- Datum, mm: x outward from the chassis's side face, y rearward, z from the pool floor.
- The piece is the left side of a pool cleaner. It carries two track wheels, a steering rocker and the ends of three shafts.
- Wheels: radius 50.5 at y 52, z 61.5; radius 36.5 at y −67, z 47.5. Bearings in each: 15 bore × 5 at x 7.5, 12 bore × 6 at x 42. An M5 screw holds each wheel's cap.
- Track: x 7 to 55.5, with 2.7 mm lugs inside. It pulls 60 N on each wheel permanently; a drop adds 150 N.
- Rocker: bore 10.2, x −12 to −0.3, pivot y 50.8, z 120.3, swing 5.5°. Two 7 mm springs, 33 N together, push it forward from y 58.6, at x −11, z 79.7 and 88.3.
- A 14 mm shaft passes at y 77.1, z 90 and shifts 4 mm forward and down, at 39° to the horizontal.
- A 6 mm shaft ends at y −3.9, z 90; the cam that moves the rocker turns on it, out to x −4. Two 13 mm axles end at y −87.5 and 71, z 27, and must not turn: they are crosses with 3 mm arms, and the arm toward the other axle reaches 9 mm from the centre.
- The chassis takes four 3.5 mm tapping screws, at y −80, z 79.5; y −34, z 47.5; y 16, z 47.5; and y 66, z 70.6. It has 4.95 mm holes, 14 deep, for locating pegs at y −58, z 79.5 and y −9, z 47.5.
- Chlorinated water; 50,000 yearly.

The track never stops pulling, so creep decides the material: polypropylene with 30% glass, moulded in one piece with its stub axles. The plate is 3 mm thick, 4.5 mm round each stub.

A 150 N drop and the track's 60 N, at right angles, make 162 N. Acting 24 mm outboard of the shoulder behind the inner bearing, they give 12 MPa in a 15 mm tube. Only 2.9 mm of each bearing seat is true to size; the rest has draft.

A hollow guide, with walls of 2 mm at its tip and 3.1 mm at the plate, fills the space between the wheels, 1.5 mm from them and at least 1.4 mm from the track's lugs. A low rib keeps the band from walking inboard.

The rocker's post, both its stops, the spring cup and the slot for the moving shaft are moulded here too, so one tool sets the swing. A 3 mm hole takes a rod that parks the rocker against its springs during assembly.

The part in CadQuery (millimetres):

```python
"""Left frame."""

import math
import cadquery as cq

WALL = 2.5
DRAFT = 1.0
FINE_DRAFT = 0.6
PLAY = 0.2  # on the diameter of what runs in a moulded bore
LEAD_IN = 0.6
REAR_R, FRONT_R = 50.5, 36.5
BAND, RIB_HEIGHT = 3, 8
REAR = (52, REAR_R + BAND + RIB_HEIGHT)  # axles as (y, z)
FRONT = (-67, FRONT_R + BAND + RIB_HEIGHT)
SPAN = math.dist(REAR, FRONT)
RAKE = math.degrees(math.atan2(REAR[1] - FRONT[1], REAR[0] - FRONT[0]))
WHEEL_X = 94.5
TRACK_X = 95
BEARING_SLIP = 0.02
BEARING_FLOAT = 0.2
SEAT_LAND = 2.9  # of each seat on a stub is true to size, and the rest has the least draft
INNER_BEARING = (15, 5, 1)  # 6802: bore, width, place in the hub
OUTER_BEARING = (12, 6, 35.5)  # 6901
INSERT_AF = 9
ROLLER_D = 54
ROLLER_ROWS = ((-72.5, ROLLER_D / 2), (56, ROLLER_D / 2))
CARRIER_THROW = 15
AXLE_D, AXLE_ARM, AXLE_KEY, AXLE_SOCKET = 13, 3, 9, 4.4
ROLLER_AXLES = [(y + math.copysign(CARRIER_THROW, y), z) for y, z in ROLLER_ROWS]
MODULE = 1
PINION = 12
IDLER = 30
COUPLING = 30
OUTER_RING = 88
GEAR_Z = 90  # height of all gear axes
SHAFT_D = 6
PIN_HOLE_D = 6.08
CROSS_Y = REAR[0] + math.sqrt((MODULE * (OUTER_RING - PINION) / 2) ** 2 - (GEAR_Z - REAR[1]) ** 2)
IDLER_2_Y = CROSS_Y - MODULE * (COUPLING + IDLER) / 2
IDLER_1_Y = IDLER_2_Y - MODULE * IDLER
TURBINE_Y = IDLER_1_Y - MODULE * (IDLER + PINION) / 2
TURBINE_SHAFT_X = -44.7
TURBINE_SHAFT_L = 134
JOURNAL_D = 14
BALL_X = -24
BUSH_SEAT = 6
BUSH_BOSS_D = 23
ROCKER_ARM, SHIFT_ANGLE, ROCKER_SWING, ROCKER_OVER = 40, 41, 5.5, 0.1
ROCKER_AT = (CROSS_Y - ROCKER_ARM * math.sin(math.radians(SHIFT_ANGLE)), GEAR_Z + ROCKER_ARM * math.cos(math.radians(SHIFT_ANGLE)))
ROCKER_X, ROCKER_T, POST_D, STOP_D = (76, 87.7), 3.2, 10, 5
STEERING_LEAN = 0.09  # the cam sets the left pinion a little deep in the outer ring, since springs and load push it back
EYE_X = ROCKER_X[1] - BUSH_SEAT / 2
PARK_AT, PARK_D = (35, 90), 3  # a rod through frame and rocker holds the springs back while the left side is closed
CAM_X = 74
CAM_W = 10
CAM_R = 31
FOLLOWER_D = 12
SPRING_X = 77
SPRING_Z = (79.7, 88.3)
SPRING_D = 7
SPRING_SEAT_R = SPRING_D / 2 + 0.7
ROCKER_SPRING_L = 16
CROSSHEAD_Y = TURBINE_Y + CAM_R + FOLLOWER_D + 1
ABUTMENT_Y = CROSSHEAD_Y + WALL + ROCKER_SPRING_L
HALF_W = 88
PLATE_T = 3
FRAME_W = 5.5
PAD_R, PAD_T = 22, 4.5  # the plate thickens round each stub axle
SEAM_Z = 92
FRAME_SCREWS = [(-80, 79.5), (-34, 47.5), (16, 47.5), (66, 70.6)]
HEAD_SUNK = 0.6  # their heads lie in counterbores, clear of the wheels
FRAME_PEGS, PEG_D, PEG_L = [(-58, 79.5), (-9, 47.5)], 4.8, 13  # they enter before any shaft does
STUB_L = WHEEL_X - HALF_W + OUTER_BEARING[2] + OUTER_BEARING[1] + BEARING_FLOAT  # the cap is screwed down on its end, so the screw's load passes neither bearing
BOSS_D = 8
SCREW_HOLE_D = 3.9
FRAME_DISCS = [((REAR[0] - 3, REAR[1] - 2.5), 46.5, 73), (FRONT, FRONT_R, 72)]  # centre, radius, top of the rim
GUIDE_X, GUIDE_WALL, GUIDE_GAP, GUIDE_INSET, GUIDE_NOTCH, GUIDE_NOTCH_D = 139, 2, 1.6, 4.5, (7.5, 98), 5
HOOD = (135,
        [(100.3, 82), (99.6, 99), (97, 114), (90, 128), (79, 141), (64, 150), (45, 153), (15, 148), (-15, 142), (-45, 135.5), (-68, 129.5), (-84, 123), (-96, 113),
         (-102, 102), (-104.5, 84)],
        [(100.3, 82), (99, 98), (95, 111), (88, 122), (77, 130), (62, 134.5), (45, 135.5), (15, 130), (-15, 123), (-45, 115), (-61, 109.5), (-73, 103), (-82, 95),
         (-87, 86), (-89.5, 72)])
GRILLE_DEPTH = 5


def polar(radius, degrees):
    return radius * math.cos(math.radians(degrees)), radius * math.sin(math.radians(degrees))


def beside(at, distance, degrees):
    u, v = polar(distance, degrees)
    return at[0] + u, at[1] + v


def slope(degrees):
    return math.tan(math.radians(degrees))


def side(x, at=(0, 0)):
    """The workplane across the cleaner at x, with its origin at (y, z); u is y and v is z."""
    return cq.Workplane("YZ", origin=(x, *at))


def outline(plane, *corners):
    """A closed wire on a workplane through corners (u, v), or (u, v, radius) where one is rounded."""
    points, turns = [cq.Vector(c[0], c[1]) for c in corners], []
    for k, (corner, point) in enumerate(zip(corners, points)):
        if len(corner) == 2:
            turns.append([point])
            continue
        back, ahead = (points[k - 1] - point).normalized(), (points[(k + 1) % len(points)] - point).normalized()
        half = back.getAngle(ahead) / 2
        leg = corner[2] / math.tan(half)
        turns.append([point + back * leg, point + (back + ahead).normalized() * (corner[2] * (1 / math.sin(half) - 1)), point + ahead * leg])
    wire = plane.moveTo(turns[0][-1].x, turns[0][-1].y)
    for turn in turns[1:] + turns[:1]:
        wire = wire.lineTo(turn[0].x, turn[0].y)
        if len(turn) == 3:
            wire = wire.threePointArc((turn[1].x, turn[1].y), (turn[2].x, turn[2].y))
    return wire.close()


def turned(at, *profile):
    """A profile (x, radius) revolved about the line along x through (y, z)."""
    return cq.Workplane("XY", origin=(0, *at)).polyline(profile).close().revolve(360, (0, 0), (1, 0))


def cone(x, at, diameter, amount, draft):
    """A round pin from x on, narrowing as it goes; a negative amount goes inboard."""
    r, length = diameter / 2, abs(amount)
    return cq.Solid.makeCone(r, r - length * slope(draft), length, cq.Vector(x, *at), cq.Vector(math.copysign(1, amount), 0, 0))


def swung(point, degrees):
    """Where a point (y, z) of the steering rocker lies once it has turned."""
    start = math.degrees(math.atan2(point[1] - ROCKER_AT[1], point[0] - ROCKER_AT[0]))
    return beside(ROCKER_AT, math.dist(point, ROCKER_AT), start + degrees)


def row_at(rows, x, inset=0.0):
    """The row of a crowned surface at x, moved inward by inset. Rows run from the rear to the front."""
    reach, middle, edge = rows
    row = [cq.Vector(*a) + (cq.Vector(*b) - cq.Vector(*a)) * (x / reach) ** 2 for a, b in zip(middle, edge)]
    along = [0.0]
    for a, b in zip(row, row[1:]):
        along.append(along[-1] + (b - a).Length)
    curve = cq.Edge.makeSpline(row, parameters=along)
    ways = [curve.tangentAt(t, mode="parameter") for t in along]
    return [(p.x - way.y * inset, p.y + way.x * inset) for p, way in zip(row, ways)]


def run_line(inset):
    """Ends of the track's upper run on the wheels, moved inward by inset."""
    way = 90 + RAKE + math.degrees(math.asin((REAR_R - FRONT_R) / SPAN))
    return [beside(at, r - inset, way) for at, r in ((REAR, REAR_R), (FRONT, FRONT_R))]


def guide_waist(inset):
    """The track guide's section between the wheels, with the notch in its upper rear corner."""
    floor = BAND + RIB_HEIGHT + GUIDE_INSET + inset
    corners = [*run_line(GUIDE_INSET + inset), (FRONT[0], floor), (REAR[0], floor)]
    waist = cq.Sketch().polygon(corners + corners[:1])
    for at, radius in ((REAR, REAR_R + GUIDE_GAP), (FRONT, FRONT_R + GUIDE_GAP), (GUIDE_NOTCH, GUIDE_NOTCH_D / 2)):
        waist = waist.push([at]).circle(radius + inset, mode="s").reset()
    return waist.clean().vertices().fillet(1).reset()


def axle_section(play):
    """A cross within a circle; the arm on -u is longer, and is the key."""
    w, r = AXLE_ARM / 2 + play, AXLE_D / 2 + play
    key = AXLE_KEY + play
    return (
        cq.Sketch()
        .polygon([(-w, 0), (0.1 - w, -r), (w - 0.1, -r), (w, 0), (w - 0.1, r), (0.1 - w, r), (-w, 0)])
        .rect(2 * r, 2 * w)
        .circle(r, mode="i")
        .push([(-key / 2, 0)])
        .rect(key, 2 * w)
        .reset()
        .clean()
    )


def side_frame():
    """The plate with its track guide, stub axles, axle sockets, screw holes and pegs; its inner face is at x = 0."""
    floor = BAND + RIB_HEIGHT
    high, low = (row_at(HOOD, HALF_W + PLATE_T, inset + 0.6) for inset in (WALL, WALL + GRILLE_DEPTH))
    roof = [(*p, 12) for p in high[1:7]] + [high[7], low[7]] + [(*p, 12) for p in low[8:12]]
    frame = outline(side(0), (REAR[0] - 3, floor + 1.6), (90, 60), (98.4, 78, 12), (100, SEAM_Z), (97, SEAM_Z), *roof, (-89.5, 94.6), (-94.6, 94.6), (-93.6, 80),
                    (-90, 60), (FRONT[0], floor + 0.1)).extrude(PLATE_T)
    for at, radius, _ in FRAME_DISCS:
        frame = frame.union(side(0, at).circle(radius).extrude(PLATE_T))
    for at, radius, top in FRAME_DISCS:  # rims beside the wheels
        rim = side(PLATE_T, at).circle(radius).circle(radius - 2).extrude(FRAME_W - PLATE_T - 0.3)
        frame = frame.union(rim.intersect(cq.Workplane().box(20, 240, top, centered=(True, True, False))))
    # A rib beside the band keeps the track from walking inboard
    rib = side(PLATE_T).polyline([*run_line(-2.3), *run_line(-0.3)[::-1]]).close()
    frame = frame.union(rib.extrude(TRACK_X + 0.2 - HALF_W - PLATE_T, taper=DRAFT))
    tip = cq.Location((0, 0, GUIDE_X - HALF_W - PLATE_T))
    frame = frame.union(side(PLATE_T).placeSketch(guide_waist(-0.55), guide_waist(0).moved(tip)).loft(ruled=True))
    frame = frame.cut(side(PLATE_T).placeSketch(guide_waist(GUIDE_WALL + 0.55), guide_waist(GUIDE_WALL).moved(tip)).loft(ruled=True))

    # Stub axles, with a seat for each bearing and for the brass insert
    x0, end, (inner, inner_w, inner_at), (outer, _, outer_at) = WHEEL_X - HALF_W, STUB_L, INNER_BEARING, OUTER_BEARING
    shoulder, big, small = x0 + inner_at - BEARING_FLOAT, (inner - BEARING_SLIP) / 2, (outer - BEARING_SLIP) / 2
    stub = [(1, 0), (1, PAD_R), (PLATE_T, PAD_R), (PAD_T, 13), (PAD_T, 8.9), (shoulder, 8.7), (shoulder, big), (shoulder + SEAT_LAND, big),
            (x0 + inner_at + inner_w, big - 0.025), (x0 + inner_at + inner_w + 1.5, big - 0.25), (x0 + outer_at - 1.5, 6.6), (x0 + outer_at, small),
            (x0 + outer_at + SEAT_LAND, small), (end - 0.4, small - 0.03), (end, small - 0.3), (end, 0)]
    bore = [(0, 0), (0, 3.5), (1, 3.5), (10, 3.4), (10, 3.1), (end, 2.7), (end, 0)]
    for at in (REAR, FRONT):
        frame = frame.union(turned(at, *stub)).cut(turned(at, *bore))
        frame = frame.cut(side(0, at).polygon(6, 2 * (INSERT_AF + 0.1) / math.sqrt(3)).extrude(1))
    for at, (centre, radius, _) in zip(ROLLER_AXLES, FRAME_DISCS[::-1]):  # sockets for the roller axles
        turn, height = 180 if at[0] < 0 else 0, AXLE_SOCKET + 1.3 - PLATE_T
        boss = side(PLATE_T).placeSketch(axle_section(2.2).moved(cq.Location((*at, 0), (0, 0, 1), turn))).extrude(height)
        frame = frame.union(boss.intersect(side(PLATE_T, centre).circle(radius - 0.5).extrude(height)))
        sections = [axle_section(play).moved(cq.Location((*at, x), (0, 0, 1), turn)) for x, play in ((0, LEAD_IN), (LEAD_IN, 0.1), (AXLE_SOCKET, 0.1))]
        frame = frame.cut(side(0).placeSketch(*sections).loft(ruled=True))
    frame = frame.cut(side(0).pushPoints(FRAME_SCREWS).circle(SCREW_HOLE_D / 2).extrude(FRAME_W))
    frame = frame.cut(side(PLATE_T - HEAD_SUNK).pushPoints(FRAME_SCREWS).circle(BOSS_D / 2).extrude(FRAME_W))
    for at in FRAME_PEGS:
        frame = frame.union(turned(at, (0, 0), (0, PEG_D / 2), (2 - PEG_L, PEG_D / 2 - 0.12), (-PEG_L, PEG_D / 2 - 1.2), (-PEG_L, 0)))
    return frame


CROSS_AT = (CROSS_Y, GEAR_Z)
MESH_ANGLE = math.degrees(math.atan2(GEAR_Z - REAR[1], CROSS_Y - REAR[0]))
JOURNAL_AT = beside(CROSS_AT, (EYE_X - BALL_X) * slope(STEERING_LEAN), MESH_ANGLE)
EYE_AT = beside(JOURNAL_AT, PLAY / 2, MESH_ANGLE)
POST_AT = beside(ROCKER_AT, PLAY / 2, 90 + SHIFT_ANGLE)

frame = side_frame()

# Bearing of the turbine shaft
turbine_at = (TURBINE_Y, GEAR_Z)
mouth = CAM_X + CAM_W + 0.3 - HALF_W
frame = frame.union(cone(0, turbine_at, SHAFT_D + 5, mouth, DRAFT))
frame = frame.cut(side(TURBINE_SHAFT_X + TURBINE_SHAFT_L + 0.2 - HALF_W, turbine_at).circle(PIN_HOLE_D / 2).extrude(-10))
frame = frame.cut(cone(mouth, turbine_at, PIN_HOLE_D + 2 * LEAD_IN, 1.5, 45))
frame = frame.cut(side(0, turbine_at).circle(3.5 / 2).extrude(PLATE_T))  # to tap the shaft out

# The rocker's post, its stops, the springs' abutment and the steering shaft's slot
tip, r = ROCKER_X[0] - 1 - HALF_W, POST_D / 2
frame = frame.union(turned(POST_AT, (0, 0), (0, r), (tip + 1, r - 0.12), (tip, r - 0.8), (tip, 0)))
frame = frame.cut(cone(PLATE_T, POST_AT, POST_D - 2 * WALL, tip + 2 - PLATE_T, FINE_DRAFT))
for turn, way in ((ROCKER_OVER, 0), (-ROCKER_SWING, 180)):
    at = beside(swung(EYE_AT, turn), (BUSH_BOSS_D + STOP_D) / 2, SHIFT_ANGLE + turn + way)
    frame = frame.union(cone(0, at, STOP_D, -ROCKER_T, FINE_DRAFT))
low, high = SPRING_Z[0] - SPRING_D / 2 - 0.3, SPRING_Z[1] + SPRING_D / 2 + 0.3


def cup_section(s):
    """The springs' abutment, open toward the front, with its walls drawn in by s."""
    front, seat, back = ABUTMENT_Y - 3 + s, ABUTMENT_Y + s, ABUTMENT_Y + WALL - s
    return [(front, low - 1.6 + s), (back, low - 1.6 + s), (back, high + 1.6 - s), (front, high + 1.6 - s),
            (front, high + s), (seat, high + s), (seat, low - s), (front, low - s)]


cup_l = HALF_W - SPRING_X + SPRING_SEAT_R
cup = (
    side(0)
    .polyline(cup_section(0))
    .close()
    .workplane(offset=-cup_l)
    .polyline(cup_section(cup_l * slope(FINE_DRAFT)))
    .close()
    .loft(ruled=True)
)
frame = frame.union(cup)
r = JOURNAL_D / 2 + 0.7
slot = cq.Sketch().rect(2 * r + 4, 2 * r, SHIFT_ANGLE - ROCKER_SWING / 2).vertices().fillet(r - 0.5).reset()
frame = frame.cut(side(0, swung(EYE_AT, -ROCKER_SWING / 2)).placeSketch(slot).extrude(PLATE_T))
frame = frame.cut(side(0, PARK_AT).circle(PARK_D / 2).extrude(PLATE_T))

result = frame
```
